A steering vane under a light rotorcraft turns on a 4 mm shaft, and this part carries the shaft's two flanged bushes, 6 mm outside and 5 mm long, and also one end of the servo that drives it. Measured from the shaft's axis, the flat carrier board it is fixed to lies 10 mm behind, the servo's case begins 11 mm below, and the servo's lug has two screw holes 7 mm below, 5 mm to each side, on the face toward the vane. The vane's lift of 1 N acts 88 mm outside the outer bush; every gram counts, the room is dry, and one is made a year.

The loads are small. With the bushes at the ends of a 16 mm block, their middles are 11 mm apart, so the outer one sees 1 x (88 + 11) / 11 = 9 N. Plywood bears that at little weight and takes tapping screws and glue, so I saw a block 16 x 20 x 19 mm and drill it.

A 6 mm bore runs right through for both bushes, so they line up from one drilling. The face toward the servo stands 0.3 mm off its case. Two 1.6 mm pilot holes, 8 mm deep, meet the lug's holes.

A third pilot hole enters from the carrier side for a screw that backs up the glue. I set it 12 mm from the lug face, beyond the ends of the other two, so that the holes don't meet. At least 3 mm of wood stays between every pilot hole and the bore.

CAD program (CadQuery, mm):

```python
"""Vane block."""

import math
import cadquery as cq

DRILL_ANGLE = 118
WOOD_PILOT, WOOD_PILOT_DEPTH = 1.6, 8  # for tapping screws of 2.2
SERVO_L = 40
SERVO_HOLES = (48, 10)
SERVO_OFFSET = 8
SERVO_GAP, BEARER_T = 0.3, 8
VANE_SERVO_Z = -297
BEARER_H = 20
BEARER_SCREW = 12
BLOCK_L, BLOCK_H = 16, 19
BLOCK_Z = VANE_SERVO_Z + SERVO_OFFSET + SERVO_L / 2 + SERVO_GAP
LUG_HOLE = (SERVO_HOLES[0] - SERVO_L) / 2 - SERVO_GAP  # from the bearer's inner face
VANE_Z = -258
BUSH_D = 6


def drilled(d, depth, origin, z):
    """A blind hole with the drill's point, down from origin against z."""
    tip = d / 2 / math.tan(math.radians(DRILL_ANGLE / 2))
    hole = (
        cq.Workplane("XZ")
        .polyline([(0, 0), (d / 2, 0), (d / 2, -depth), (0, -depth - tip)])
        .close()
        .revolve(360, (0, 0), (0, 1))
    )
    return cq.Workplane(obj=hole.val().moved(cq.Plane(origin, normal=z).location))


def bearer(length, height):
    """x runs from the servo's lug; z = 0 is the face toward the servo, +y the carrier."""
    part = cq.Workplane("XY").box(length, BEARER_H, height, centered=(False, True, False))
    for s in (1, -1):
        part = part.cut(
            drilled(WOOD_PILOT, WOOD_PILOT_DEPTH, (0, s * SERVO_HOLES[1] / 2, LUG_HOLE), (-1, 0, 0))
        )
    return part.cut(
        drilled(WOOD_PILOT, WOOD_PILOT_DEPTH, (BEARER_SCREW, BEARER_H / 2, BEARER_T / 2), (0, 1, 0))
    )


def make_vane_block():
    bore = (
        cq.Workplane("YZ", origin=(0, 0, VANE_Z - BLOCK_Z))
        .circle(BUSH_D / 2)
        .extrude(BLOCK_L)
    )
    return bearer(BLOCK_L, BLOCK_H).cut(bore)


result = make_vane_block()
```
